- The surface that the fingers bear on when a pool robot is lifted by its built-in handle.
- Datum: middle of the handle's underside.
- The handle above is hollow. Three ribs, 2.2 mm thick (the rear one 2 mm), end level at -12.5, 0 and +13 mm fore and aft, and run the full width of the hand opening.
- The handle is 28 mm fore and aft; the opening is 89 mm wide at this height.
- The opening's floor lies 26.8 mm below the ribs. Leave at least 22 mm for fingers.
- Load: 88 N upward from one wet hand.
- Sun and chlorinated water. No screw may show or be felt.
- 60,000 a year.

Bare rib edges would cut into the fingers, so a plate closes them off. It is moulded in ASA for the sun and bonded to the ribs, which leaves nothing to feel. The hand's load pushes it against the ribs, so the bond is not what carries the robot.

The plate is 27 x 87 mm and stays just inside the handle and the opening. Its 3 mm thickness allows a 2.2 mm radius round the lower edge, and leaves 23.8 mm for the fingers. Strength doesn't decide it: across the 13 mm between ribs, 88 N gives 88 × 13 / 8 / (87 × 3² / 6) = 1.1 MPa.

Two low ribs, 70 mm long and 2.8 mm apart, straddle the handle's middle rib. They place the plate fore and aft while the adhesive sets.

The model, in CadQuery:

```python
"""Handle grip. It closes the handle's ribs, and is what the fingers bear on.
The datum, the middle of the handle's underside, lies at (-87, 0, 227); -x is forward and +z up."""

import cadquery as cq

HANDLE_X = (-101, -73)
HANDLE_UNDER_Z = 227
TUNNEL_HALF = 45
GRIP_T = 3
DRAFT = 0.7  # degrees
SIDES = (-1, 1)

(front, rear), z = HANDLE_X, HANDLE_UNDER_Z
datum = ((front + rear) / 2, 0, z)

outline = cq.Sketch().rect(rear - front - 1, 2 * TUNNEL_HALF - 3).vertices().fillet(3)
grip = (
    cq.Workplane("XY", origin=datum)
    .placeSketch(outline)
    .extrude(-GRIP_T, taper=DRAFT)
    .faces("<Z")
    .edges()
    .fillet(2.2)
)

# astride the middle rib
ribs = (
    cq.Workplane("XY", origin=datum)
    .pushPoints([(e * 2.2, 0) for e in SIDES])
    .rect(1.6, 70)
    .extrude(1.5)
)

result = grip.union(ribs)
```
